A motor's terminal box needs a removable lid that keeps out coolant splashes and is earthed through the box. From the centre of the box's rim: the rim measures 97 x 108 mm, with a rounded ear of 5.5 mm radius about each M4 thread; the threads stand 90 mm apart one way and 98 mm the other. The opening is 86 x 97 mm with 9 mm corners. Sponge sheet 2 mm thick seals the joint and should be squeezed by about a third. Nothing inside rises above the rim. The rim's corners are bare metal. Output is 2,000 a year, and fitters will open the lid with a hand key.

I die-cast the lid in A380, like any thin shell at this volume. Its rim is 3 mm thick and follows the box, ears included. From there a sloped crown rises to 8.5 mm with 2.5 mm of wall at the top. Two ribs stand on each slope.

Sponge alone would let the screws bend the corners down. The four corners therefore stand 1.35 mm proud of the gasket's seat and bear on the rim, which squeezes the 2 mm sponge by 32 %. They start 1.5 mm inside the screws, so each screw presses on metal. Corners and seat are milled from one zero, and the corners stay unpainted to earth the lid.

The part in CadQuery (millimetres):

```python
"""Box lid. z = 0 is the gasket's seat, 1.35 above the box's rim; z points up, out of the box."""

import math
import cadquery as cq

CLEARANCE = {3: 3.4, 4: 4.5, 5: 5.5, 6: 6.6, 8: 9}
SKIM = 0.5  # on die castings
CORE_DRAFT = 2
FACE_DRAFT = 3
GASKET = (2, 1.35)  # sponge: free, and squeezed until the lid's corners bear
LID_STOP = 1.5  # the lid's corners bear from this far inside their screws
BOX = (92, 103, 48)
BOX_WALL = 3
BOX_CORNER = (4, 9)  # outside, inside
RIM = (97, 108, 3)
EAR = 11
LID_SCREWS = (90, 98)
LID_HIGH = 8.5
LID_EAR = 4.5
LID_WALL = 2.5
CROWN_FOOT = (92, 100, 12)
CROWN_TOP = (85, 88, 9)
LID_RIBS = (42, 56, 2)  # apart along and across, thick

BOX_ROOM = (BOX[0] - 2 * BOX_WALL, BOX[1] - 2 * BOX_WALL, BOX_CORNER[1])


def rounded(length, width, radius):
    return cq.Sketch().rect(length, width).vertices().fillet(radius).reset()


def rounded_loft(foot, top, start, end, x=0, y=0):
    """Straight-sided loft between two rounded rectangles, from z = start to z = end."""
    return (
        cq.Workplane("XY", origin=(x, y, start))
        .placeSketch(
            rounded(*foot),
            rounded(*top).moved(cq.Location(cq.Vector(0, 0, end - start))),
        )
        .loft(ruled=True)
    )


def inside_screws(inset):
    """A square on its corner, whose sides pass this far inside the lid's screws."""
    side = sum(LID_SCREWS) / math.sqrt(2) - 2 * inset
    return cq.Workplane("XY").transformed(rotate=(0, 0, 45)).rect(side, side)


rim_outline = (
    rounded(*RIM[:2], EAR / 2)
    .rarray(*LID_SCREWS, 2, 2)
    .circle(EAR / 2)
    .reset()
    .clean()
)
ceiling = (CROWN_TOP[0] - 2 * LID_WALL, CROWN_TOP[1] - 2 * LID_WALL, CROWN_TOP[2] - 1)

rim = (
    cq.Workplane("XY", origin=(0, 0, -SKIM))
    .placeSketch(rim_outline)
    .extrude(RIM[2] + SKIM, taper=CORE_DRAFT)
)
stops = (
    cq.Workplane("XY", origin=(0, 0, -GASKET[1]))
    .placeSketch(rim_outline)
    .extrude(GASKET[1] - SKIM)
)
ears = (
    cq.Workplane("XY", origin=(0, 0, RIM[2]))
    .rarray(*LID_SCREWS, 2, 2)
    .circle(EAR / 2 - 0.5)
    .extrude(LID_EAR - RIM[2], taper=3 * FACE_DRAFT)
)
lid = (
    rim.union(stops)
    .union(rounded_loft(CROWN_FOOT, CROWN_TOP, RIM[2], LID_HIGH))
    .union(ears)
)

foot, top = LID_RIBS[2] + 0.8, LID_RIBS[2]
for side in (-1, 1):  # two ribs on each slope of the crown
    x, y = side * LID_RIBS[0] / 2, side * LID_RIBS[1] / 2
    lid = lid.union(
        rounded_loft(
            (foot, RIM[1] - 2, 0.5), (top, CROWN_TOP[1] + 2.5, 0.5), RIM[2], LID_HIGH - 0.5, x=x
        )
    ).union(
        rounded_loft(
            (RIM[0] - 1, foot, 0.5), (CROWN_TOP[0] + 2.5, top, 0.5), RIM[2], LID_HIGH - 0.5, y=y
        )
    )

screw_holes = (
    cq.Workplane("XY", origin=(0, 0, -GASKET[1]))
    .rarray(*LID_SCREWS, 2, 2)
    .circle(CLEARANCE[4] / 2)
    .extrude(LID_HIGH + GASKET[1])
)

result = (
    lid.cut(rounded_loft(BOX_ROOM, ceiling, -SKIM, LID_HIGH - LID_WALL))
    .cut(inside_screws(LID_STOP).extrude(-GASKET[1]))
    .cut(screw_holes)
)
```
